A radio beacon of 1.4 kg hangs beside a round seabed instrument, held by two clamps with upright M6 studs. The part wanted here carries those studs.

Measure from the point where it touches the instrument's hoop, a 14 mm titanium tube bent to 718 mm over the outside:
- The part runs along the tangent and is welded to the hoop there.
- 280 mm ahead, a titanium flat, 20 mm high and 3 thick, meets its inner side at 80° and is welded on.
- The beacon's studs stand 225 ahead and 25 behind, 12 mm outboard of the hoop. Each has nuts above and below and a 12 mm washer.
- A mirrored copy on the other side holds a flasher, with studs 255 and 75 ahead. One hole pattern should serve both.

The ship's heave doubles the weight. Seawater, repeated use. Ten a year.

Two things are wanted: an upright face to weld to the hoop and the flat, and a level one for the studs. An angle has both, so I saw it from 20 × 20 × 3 titanium grade 2, which welds to its neighbours and needs no coating.

The load is small. With 28 N at the middle of the 280 mm between welds, 28 × 280 / 4 is about 2,000 N mm, some 7 MPa in this section.

It runs from 290 ahead, just past the flat's weld, to 50 behind, 25 beyond the last stud. The 6.6 mm holes lie 12 from the face that touches the hoop, so a washer clears the upright leg by 3 mm. There are seven: a row every 50 mm from 225 ahead to 25 behind, and one more at 255. That covers both sides. The level leg's outer corners are rounded to 8 mm.

CAD program (OpenSCAD, mm):

```openscad
// Right rail. Ahead is -y. The origin is on the underside, 13 below the point where the rail touches the hoop.

$fn = 96;

CLEAR_6 = 6.6;
RAIL = 20;
RAIL_T = 3;
RAIL_ENDS = [-290, 50];
RAIL_HOLE_X = 12;
RAIL_CORNER = 8;
RAIL_HOLES = [-255, -225, -175, -125, -75, -25, 25];

RAIL_LENGTH = RAIL_ENDS[1] - RAIL_ENDS[0];

module flange_outline() {
    hull() {
        translate([0, RAIL_ENDS[0]])
            square([RAIL_T, RAIL_LENGTH]);
        for (y = [RAIL_ENDS[0] + RAIL_CORNER, RAIL_ENDS[1] - RAIL_CORNER])
            translate([RAIL - RAIL_CORNER, y])
                circle(r = RAIL_CORNER);
    }
}

module right_rail() {
    // Flange with its holes
    linear_extrude(RAIL_T)
        difference() {
            flange_outline();
            for (y = RAIL_HOLES)
                translate([RAIL_HOLE_X, y])
                    circle(d = CLEAR_6);
        }

    // Upright
    translate([0, RAIL_ENDS[0], 0])
        cube([RAIL_T, RAIL_LENGTH, RAIL]);
}

right_rail();
```
